A robot's torso bows on a yoke that straddles the waist pitch drive. Please design the yoke's support on the side away from the drive's output. Take the pitch axis as x, measured outward from the yoke's middle, with y fore and aft and z up.

- The drive ends in a round cover, 53 mm across, whose face is at x = 50. Its 15 mm trunnion carries a 6902 bearing (28 x 7 mm) from x = 51 to 58. The bearing may find its own place on the trunnion.
- Outside the round cover the drive's cable plug reaches x = 44. The support swings past it, 48 degrees back and 78 forward.
- The yoke plate lies on top at z = 44.5. Three M4 screws come down at x = 53, y = -16, 0, 16, and two 4 mm dowels at y = -8, 8.
- A light cover goes on the outside with M3 screws at y = -10, 10, z = 33.

The bearing carries up to 800 N radially. One per robot, 200 a year.

The plug sets the inner face: at x = 46 it passes with nearly 2 mm to spare. The drive's round cover reaches further, to x = 50, so a recess 55 mm across and 5 mm deep lets the ear swing round it with 1 mm at the rim and at the face.

The thickness then adds up: 5 mm recess, 7 mm bearing and a 2 mm lip behind the outer ring make 14 mm. The bearing is pressed into a 27.99 mm seat. At 800 N it presses on the seat with only 800 / (28 x 7) = 4 MPa.

Below, the outline is a 31 mm radius about the axis, which leaves a 3.5 mm rim round the recess. It runs straight up to the yoke plate, where the dowels locate the ear and three threads hold it. I mill it from 7075, with recess and bearing seat cut from the same side so that they stay concentric.

CAD program (CadQuery, mm):

```python
"""Pitch idler ear."""

import math
import cadquery as cq

YAW_RISE = 52  # waist pitch axis to the yaw output
PITCH = {3: 0.5, 4: 0.7}
DRILL_POINT = math.tan(math.radians(20))  # 140 degree carbide drills
BEARING_OUTSIDE, BEARING_WIDTH = 28, 7  # 6902
LEAD_IN = 0.4
BEARING_PRESS = 0.01
PIN_D, PIN_LENGTH, PIN_FIT = 4, 10, 0.02  # ISO 2338; the pressed hole is reamed so much under size
WAIST_LENGTH = 95
CAP_R = 26.5
ROLL_FACE = 45
YOKE_UNDER = 44.5
EAR_R = 31
EAR_IN = 46
EAR_OUT = 60
EAR_MID = (EAR_IN + EAR_OUT) / 2


def spun(*corners):
    """A solid about Z from its half section (r, z)."""
    return cq.Workplane("XZ").polyline(corners).close().revolve(360, (0, 0), (0, 1)).val()


def tapped(d, grip, length):
    """A blind thread for a screw, over a tap-drill hole with its point."""
    depth = math.ceil(2 * (length - grip + 1.5 * PITCH[d])) / 2
    core, drilled = (d - PITCH[d]) / 2, depth + 2 * PITCH[d]
    return spun((0, 0), (d / 2, 0), (d / 2, -depth), (core, -depth), (core, -drilled), (0, -drilled - core * DRILL_POINT))


def reamed():
    """A blind hole for a dowel, in the piece that it is pressed into."""
    r, depth = (PIN_D - PIN_FIT) / 2, PIN_LENGTH / 2 + 1
    return spun((0, 0), (r, 0), (r, -depth), (0, -depth - r * DRILL_POINT))


def holes(plane, origin, points, tool):
    return cq.Workplane(plane, origin=origin).pushPoints(points).eachpoint(lambda loc: tool.moved(loc), useLocalCoordinates=True)


ear = (
    cq.Workplane("YZ", origin=(EAR_IN, 0, 0))
    .moveTo(-EAR_R, YOKE_UNDER)
    .lineTo(-EAR_R, 0)
    .tangentArcPoint((0, -EAR_R), relative=False)
    .tangentArcPoint((EAR_R, 0), relative=False)
    .lineTo(EAR_R, YOKE_UNDER)
    .close()
    .extrude(EAR_OUT - EAR_IN, clean=False)
    .faces(">X")
    .edges()
    .chamfer(1)
)

ear_bolts = holes("XY", (EAR_MID, 0, YOKE_UNDER), [(0, y) for y in (-16, 0, 16)], tapped(4, YAW_RISE - YOKE_UNDER, 16))
side_cover_bolts = holes("YZ", (EAR_OUT, 0, 0), [(a * 10, 33) for a in (-1, 1)], tapped(3, 3, 8))
ear_dowels = holes("XY", (EAR_MID, 0, YOKE_UNDER), [(0, y) for y in (-8, 8)], reamed())

# room for the rear cover, then the K7 seat of the idler bearing, with a lip for its outer ring
face = WAIST_LENGTH + 1 - ROLL_FACE
seat_r = (BEARING_OUTSIDE - BEARING_PRESS) / 2
lip = BEARING_OUTSIDE / 2 - 1.1
bore = (
    cq.Workplane("XY")
    .polyline([
        (EAR_IN, 0),
        (EAR_IN, CAP_R + 1),
        (face, CAP_R + 1),
        (face, seat_r + LEAD_IN),
        (face + LEAD_IN, seat_r),
        (face + BEARING_WIDTH, seat_r),
        (face + BEARING_WIDTH, lip),
        (EAR_OUT, lip),
        (EAR_OUT, 0),
    ])
    .close()
    .revolve(360, (0, 0), (1, 0))
)

result = ear.cut(ear_bolts).cut(side_cover_bolts).cut(ear_dowels).cut(bore)
```
